- Draws frying oil out of a container for a dosing pump: 1.2 litres a minute, up to 60 mPa s.
- Heights from the container's inner floor: lid's top 280 mm; a rubber grommet with an 8 mm bore stands 4 mm above that; a 3 mm collar, joined to the tube, rests on the grommet and sets the depth.
- Above the collar a push-in union for 8 mm tube needs 16 mm of grip and a few millimetres of air.
- The container's floor measures 238 × 268. No more than 1 litre may be left in it.
- If somebody pushes the tube down to the floor, it must still draw.
- Food contact, washed daily. One per machine, 300 a year.

Grommet and union both want 8 mm outside, so the tube is stock 8 × 1 in stainless 304, sawn to length. In its 6 mm bore the thickest oil loses about 0.11 bar over the tube's length, which a dosing pump can draw.

The lower end is cut at 45 degrees. Pushed to the floor it touches at one point only, so it cannot seal itself shut. At working depth the rounded point hangs 5.3 mm above the floor, and air enters once the oil falls to about 12.3 mm. That leaves 0.78 litres.

The top ends 307 mm above the floor. The collar's upper face is at 287, so there are 20 mm: 16 for the union's grip and 4 free beneath it. From point to top the tube is sawn to 302 mm; rounding the point leaves 301.7.

With sharp sawn edges the top would score the union's O-ring, and the point could cut the hand that washes it. So the top has a 0.6 mm chamfer outside, which leads it into the union, and all other edges are deburred and rounded to a radius of 0.2 mm.

CAD program (CadQuery, mm):

```python
"""Long dip tube. It stays in the container's lid; its union is released just above it.

z = 0 is the middle of the slanting cut, at working depth 9 mm above the container's inner floor.
"""

import cadquery as cq

TUBE_D = 8
DIP_WALL = 1
LONG_DIP_L = 298
LEAD_IN = 0.6  # the top's chamfer spares the union's O-ring
EDGE_R = 0.2  # all other edges are deburred and rounded, for the hand that washes the tube

length = LONG_DIP_L
outside, bore = TUBE_D / 2, TUBE_D / 2 - DIP_WALL  # radii

tube = (
    cq.Workplane("XY", origin=(0, 0, -TUBE_D))
    .circle(outside)
    .circle(bore)
    .extrude(length + TUBE_D)
    .faces(">Z")
    .edges(cq.selectors.RadiusNthSelector(-1))
    .chamfer(LEAD_IN)
    .edges("%CIRCLE and (not <Z)")
    .fillet(EDGE_R)
)

below_cut = (
    cq.Workplane("XZ")
    .polyline([(-2 * TUBE_D, -2 * TUBE_D), (2 * TUBE_D, -2 * TUBE_D), (2 * TUBE_D, 2 * TUBE_D)])
    .close()
    .extrude(TUBE_D, both=True)
)

result = tube.cut(below_cut).faces("<Z").edges().fillet(EDGE_R)  # both rims of the slanting cut
```
